An animatronic head needs a housing for its power board, at the back between the side plates. Five a year, used indoors.

Datum: centre of the board's underside; x back, y right, z up.

- **Board:** 48 x 38 x 1.6 mm, held by 2.2 mm tapping screws at (−21,0) and (21,8). Plugs stand up to 18.1 mm above its underside and are pulled upward.
- **Side plates:** inner faces 46 mm apart. On each side M3 screws come in at x −21, z 16.5 and x −15, z 22.5.
- **Switch plate:** underside at z 27, from x −30.5 to −9.5. The stop switch hangs from it at x −20.5, y 0; it is 14 mm square, and its lugs reach down to z 10. The lip servos' leads come from the front.
- **Jaw servo leads:** three 1.6 mm wires a side, from outside, under those M3 screws. On the left, two 1.5 mm wires of the pilot lamp and two 1 mm wires of a temperature probe come in there too.
- **Umbilical:** 7 mm, leaves backward at y 13.5, z 21 in a grommet for a 10 mm hole. Its clip is screwed down at x 45.5, y −10, z 18.5.
- **Cover:** lies on top behind the switch plate, with 2.2 mm screws at x 20, y ±19.

Ledges, posts, notches and a cable lug in one small tray would mean a mould or many glued pieces. For five a year I print it in PA12 powder, which needs no supports and insulates the board.

It is a tray, open at the top for plugs and in front for leads. Walls and floor are 2 mm. The board slides in from the front onto side ledges that hold it by 1.2 mm, and two posts take its screws. The lower edges are chamfered by 6 mm. Printed PA12 can come out 0.3 mm too wide, and a box of 46 mm, just the gap between the side plates, would then not go in. So the box is 45.6 mm wide, which leaves at least 0.1 mm of clearance.

The side screws carry the whole box, so the front corners thicken into ears 5 mm deep with holes for M3 inserts. The ears' tops too can come out 0.3 mm too high, and with a gap of only 0.1 mm they would foul the switch plate by 0.2 mm. So they lie 0.4 mm below it. The walls are notched below the ears to let the jaw leads in.

The grommet's hole is open upward, so the umbilical lifts out with the cover off. To one side of it a solid lug, 11 mm high, stands out backward and carries the clip, and a pull on the cable ends there and not at the plugs.

The part in FreeCAD (millimetres):

```python
"""Junction box. A tray, open at the top and in front. The board lies on its ledges, the switch plate is 0.4 mm above its ears; the umbilical lifts out of a slot behind.

x runs back, y right, z up; the centre of the board's underside is at (124.5, 0, -35.5)."""

import FreeCAD as App
import Part
from FreeCAD import Vector

LEFT, RIGHT = -1, 1
SIDES = (LEFT, RIGHT)
THICK = 5
PILOT = 1.7  # for 2.2 mm tapping screws in plastic
PLAY = 0.4  # gap under the switch plate; the print can come out 0.3 mm too high
INNER = 22.8  # half the box's width, 0.2 mm short of each side plate; the print can come out 0.3 mm too wide
SWITCH_TOP = -3.5
SWITCH_PLATE = (94, 115)
BOX_FRONT, BOX_BACK, BOX_WALL = 100, 151, 2
BOX_RIM = SWITCH_TOP - THICK - PLAY
BOX_BOTTOM, BOX_CHAMFER, BOX_LEDGE = -41, 6, 1.2
BOX_EAR, BOX_NOTCH = (5, 15), 17  # thickness and height of the ears; length of the leads' notches under them
BOX_SCREWS = ((103.5, -19), (109.5, -13))
COVER_SCREW = (144.5, 19)
POST_D = 5.6
POST_L = 8
GROMMET = (13.5, -14.5)
GROMMET_HOLE = 10
CLIP = (178, -10, -17)
CLIP_FOOT = 8
LUG_BACK, LUG_Y, LUG_H = 184, (-18, -5), 11
BOARD_W = 38
BOARD_X = 124.5
BOARD_Z = -35.5
BOARD_HOLES = ((-21, 0), (21, 8))

DOWN = Vector(0, 0, -1)


def mirrored_half(points):
    """A face across the head from its right half (y, z)."""
    outline = points[::-1] + [(-y, z) for y, z in points]
    corners = [Vector(BOX_FRONT, y, z) for y, z in outline]
    return Part.Face(Part.makePolygon(corners + corners[:1]))


inside, edge, floor, knee = INNER - BOX_WALL, BOARD_W / 2 + 0.5, BOX_BOTTOM + BOX_WALL, BOX_BOTTOM + BOX_CHAMFER
ledge, shoulder = BOARD_W / 2 - BOX_LEDGE, BOARD_Z + inside - edge

box = mirrored_half([(INNER, BOX_RIM), (INNER, knee), (INNER - BOX_CHAMFER, BOX_BOTTOM)]).extrude(Vector(BOX_BACK - BOX_FRONT, 0, 0))
box = box.makeFillet(1.5, [e for e in box.Edges if e.CenterOfMass.x > BOX_BACK - 0.01 and e.CenterOfMass.z < BOX_RIM - 1])
box = box.fuse(Part.makeBox(LUG_BACK - BOX_BACK + BOX_WALL, LUG_Y[1] - LUG_Y[0], LUG_H,
                            Vector(BOX_BACK - BOX_WALL, LUG_Y[0], CLIP[2] - LUG_H)))
box = box.cut(mirrored_half([(inside, BOX_RIM), (inside, shoulder), (edge, BOARD_Z), (ledge, BOARD_Z), (INNER - BOX_CHAMFER - 1, floor)])
              .extrude(Vector(BOX_BACK - BOX_WALL - BOX_FRONT, 0, 0)))

ears = [Part.makeBox(SWITCH_PLATE[1] - BOX_FRONT, *BOX_EAR,
                     Vector(BOX_FRONT, s * (INNER - BOX_EAR[0] / 2) - BOX_EAR[0] / 2, BOX_RIM - BOX_EAR[1])) for s in SIDES]
box = box.multiFuse(ears).removeSplitter()
box = box.cut(Part.makeBox(BOX_NOTCH, 2 * INNER, BOX_RIM - BOX_EAR[1] - shoulder, Vector(BOX_FRONT, -INNER, shoulder)))

holes = [Part.makeCylinder(4 / 2, BOX_EAR[0], Vector(x, s * INNER, z), Vector(0, -s, 0)) for x, z in BOX_SCREWS for s in SIDES]
posts = []
for x, y in BOARD_HOLES:
    top = Vector(BOARD_X + x, y, BOARD_Z)
    posts.append(Part.makeCylinder(POST_D / 2, BOARD_Z - floor, top, DOWN))
    holes.append(Part.makeCylinder(PILOT / 2, BOARD_Z - BOX_BOTTOM, top, DOWN))
for s in SIDES:
    top = Vector(COVER_SCREW[0], s * COVER_SCREW[1], BOX_RIM)
    posts.append(Part.makeCylinder(POST_D / 2, POST_L, top, DOWN))
    holes.append(Part.makeCylinder(PILOT / 2, POST_L, top, DOWN))

y, z = GROMMET
r = GROMMET_HOLE / 2
low_left, low_right = Vector(BOX_BACK, y - r, z), Vector(BOX_BACK, y + r, z)
top_left, top_right = Vector(BOX_BACK, y - r, BOX_RIM), Vector(BOX_BACK, y + r, BOX_RIM)
slot = Part.Wire([
    Part.Arc(low_left, Vector(BOX_BACK, y, z - r), low_right).toShape(),
    Part.LineSegment(low_right, top_right).toShape(),
    Part.LineSegment(top_right, top_left).toShape(),
    Part.LineSegment(top_left, low_left).toShape(),
])
holes.append(Part.Face(slot).extrude(Vector(-BOX_WALL, 0, 0)))
holes.append(Part.makeCylinder(PILOT / 2, LUG_H, Vector(CLIP[0] - CLIP_FOOT, *CLIP[1:]), DOWN))

box = box.multiFuse(posts).removeSplitter()
box = box.cut(holes)

result = box.removeSplitter()
Part.show(result)
```
